- Pass the heat of a refrigerant condenser to outside air: about 2 kW into 730 m³/h, which warms by some 9 K.
- The coil is 350 mm long between its end plates and is filled by seven packs, each 50 mm long. This part is one pack.
- Tubes: 24 of copper, 8.0 mm, in two upright rows of twelve. Each row has 25 mm pitch, the rows are 21.65 mm apart, and one is shifted by 12.5 mm. The lowest tube is 6.25 mm above the coil's foot.
- The tubes are slid in loose, then widened to 8.3 mm, and must end up tight in every fin.
- Surface wanted over the whole coil: at least 3.8 m².
- Depth available for the coil: 49 mm at its narrowest, between the ends of some rivet nuts and the rear panel.
- Outdoor air with rain, -40 to 55 °C.
- 28,000 packs a year.

Surface is what the coil needs, and thin fins give it cheaply. Each fin is 43.3 x 300 mm. Less its 24 collars it has 11,600 mm² a side, so 175 fins give 2 x 175 x 0.0116 = 4.1 m². That takes a 2 mm pitch. At 3 mm the coil would have only 2.7 m².

The fins are stamped from 0.15 mm aluminium foil. It conducts well, and heat has only 7 to 12 mm to go from a collar to the fin's front or rear edge, and 17 mm to two of its corners. At 25 fins a pack the year needs 700,000, which pays for a die. The fins are painted, because bare aluminium corrodes beside copper in the rain.

Each hole has a drawn collar that reaches the next fin. The collars set the pitch without spacers and give the tube a long contact instead of a thin edge. Their bore is 8.2 mm, so an 8.0 mm tube slides in with 0.1 mm a side. Widened to 8.3 mm, it stretches the collar and stays tight.

CAD program (CadQuery, mm):

```python
"""Condenser fins. Y points up from the coil's foot, and Z along the tubes."""

import math
import cadquery as cq

TUBE_PITCH = 25
ROW_PITCH = TUBE_PITCH * math.sin(math.radians(60))
FIN_T, FIN_PITCH = 0.15, 2
FIN_HOLE = 8.2
PACK = 50
CONDENSER_TUBES = 12


def tubes(count, from_top):
    """A coil's tubes in the order in which the refrigerant passes them, against the air."""
    front = [(-ROW_PITCH / 2, (k + 0.75) * TUBE_PITCH) for k in reversed(range(count))]
    back = [(ROW_PITCH / 2, (k + 0.25) * TUBE_PITCH) for k in range(count)]
    return front + back if from_top else back + front


CONDENSER_RUN = tubes(CONDENSER_TUBES, False)
run = CONDENSER_RUN

height = len(run) / 2 * TUBE_PITCH
fins = (
    cq.Workplane("XY")
    .pushPoints([(0, height / 2, k * FIN_PITCH) for k in range(round(PACK / FIN_PITCH))])
    .box(2 * ROW_PITCH, height, FIN_T, centered=(True, True, False))
)
collars = cq.Workplane("XY").pushPoints(run).circle(FIN_HOLE / 2 + FIN_T).extrude(PACK)
holes = cq.Workplane("XY").pushPoints(run).circle(FIN_HOLE / 2).extrude(PACK)

result = fins.union(collars).cut(holes)
```
